A spray nozzle on a household disinfection robot needs an insert that makes its liquid spin, so that it leaves as mist and not as a jet. The nozzle's bore is 2.5 mm across. Measured from the cone's theoretical tip, in the mouth of the 0.4 mm orifice, the bore's conical end, which slopes at 31° to the face, is 0.75 mm deep, and the bore opens 11.7 mm back. A holder closes the space behind it, with at least 1 mm to spare. Through each nozzle pass 60 mL a minute of water-based disinfectant at 2.5 bar, filtered to 0.15 mm. The insert must stay seated against the cone when the nozzle is handled. We need 40,000 a year.

The liquid has to get past the insert, then enter a small chamber off-centre just behind the orifice. I mould it in polypropylene, which stands up to disinfectant and gives a little when pressed in.

The front is a cone that matches the bore's end, so the nozzle itself roofs the chamber and slots. The chamber is 1.2 mm across. Two slots 0.35 mm wide enter it along its edge from opposite sides, more than twice the filter's mesh. Their floor lies 0.25 mm below the cone's edge, which leaves about 0.4 mm of depth where the liquid enters.

Two flats, 1.8 mm apart, run the whole length and leave a passage on each side. Only a 2.4 mm land behind the cone grips, 2.58 mm across in the 2.5 mm bore. The tail behind it is 2.45 mm and tapers, so it slides in freely and guides the core straight. It stands 0.5 mm out of the nozzle, where it can be pushed home.

The model, in CadQuery:

```python
"""Swirl core. z runs along the bore toward the orifice; the cone's theoretical tip lies at z = 2.7, and the bore opens at z = -9."""

import math
import cadquery as cq

RIB_DRAFT = 0.6  # ribs, bores and deep cores
SIDES = (-1, 1)  # left, right
NOZZLE_H = 3.5
NOZZLE_SHANK = 9
NOZZLE_BORE = 2.5
NOZZLE_LAND = 0.8
SWIRL_D, SWIRL_SLOT, SWIRL_DEPTH, SWIRL_FLATS, SWIRL_LAND = 1.2, 0.35, 0.25, 1.8, 2.4  # each nozzle mists 60 ml/min at 2.5 bar
CONE_Z = NOZZLE_H - NOZZLE_LAND - NOZZLE_BORE / 2 * math.tan(math.radians(31))  # where the drill's point begins


def tan(angle):
    return math.tan(math.radians(angle))


r, land_z, tail, floor = NOZZLE_BORE / 2 + 0.04, CONE_Z - SWIRL_LAND, -NOZZLE_SHANK - 0.5, CONE_Z - SWIRL_DEPTH
shank_r = (NOZZLE_BORE - 0.05) / 2
lean = (land_z - tail) * tan(RIB_DRAFT)

# Coned head and tapered shank
core = (
    cq.Workplane("XZ")
    .polyline([
        (0, tail),
        (shank_r - lean, tail),
        (shank_r, land_z),
        (r, land_z),
        (r, CONE_Z - 0.04 * tan(31)),
        (0, NOZZLE_H - NOZZLE_LAND),
    ])
    .close()
    .revolve(360, (0, 0), (0, 1))
)

# Flats, straight along the head and drafted along the shank
flats = (
    cq.Workplane("XZ")
    .polyline([
        (-SWIRL_FLATS / 2 + lean, tail),
        (SWIRL_FLATS / 2 - lean, tail),
        (SWIRL_FLATS / 2, land_z),
        (SWIRL_FLATS / 2, NOZZLE_H),
        (-SWIRL_FLATS / 2, NOZZLE_H),
        (-SWIRL_FLATS / 2, land_z),
    ])
    .close()
    .extrude(2, both=True)
)
core = core.intersect(flats)

# Swirl chamber and its two tangential slots
top = cq.Workplane("XY", origin=(0, 0, floor))
chamber = top.circle(SWIRL_D / 2).extrude(NOZZLE_H - floor)
slots = (
    top.pushPoints([(s, s * (SWIRL_D - SWIRL_SLOT) / 2) for s in SIDES])
    .rect(2, SWIRL_SLOT)
    .extrude(NOZZLE_H - floor)
)

result = core.cut(chamber).cut(slots)
```
